A compressor of 9.5 kg stands on four rubber grommets, each with a screw through its middle. This part keeps the screw's clamp off the rubber.

- Datum: top of the steel base, on the screw's axis.
- Grommet: bore 12.2 mm, top at 21 mm. A bead near its top holds the compressor's foot.
- Screw: M6, into a nut pressed in the base from below. The nut's hole in the sheet is 8.7 mm.
- Under the screw's head: a washer, 18 mm outside, 6.4 mm bore.
- Load: up to 6 kN of clamp.
- The compressor must be free to shake on its rubber, but not to jump off it in transport.
- Warm, dry cabinet air.
- Quantity: 8,000 a year.

The sleeve has to be longer than the grommet, or the washer would squeeze the rubber and pass the shake on to the base. At 22 mm it holds the washer 1 mm above the grommet. That leaves the rubber free, and the washer still keeps the grommet from lifting off. Only the grommet's bead holds the compressor's foot, so its hold in transport has to be tested.

An outside of 12 mm slides into the 12.2 mm bore. The wall is 2.5 mm, so the 7 mm bore passes the M6 screw. Under 6 kN the wall sees 6,000 / 74.6 = 80 MPa. Where the sleeve stands round the 8.7 mm hole, the contact ring has 53.6 mm2 and sees 112 MPa. Mild steel S235 carries both.

It is sawn from tube and tumbled, because a burr would tilt the washer or cut the rubber. Zinc plating of 8 µm keeps off rust.

The model, in CadQuery:

```python
"""Sleeve. Takes the clamp of a compressor screw, so that the grommet stays soft."""

import cadquery as cq

MOUNT_H = 14
SLEEVE_D = 12

d = SLEEVE_D
wall = 2.5

result = cq.Workplane("XY").circle(d / 2).circle(d / 2 - wall).extrude(MOUNT_H + 8)
```
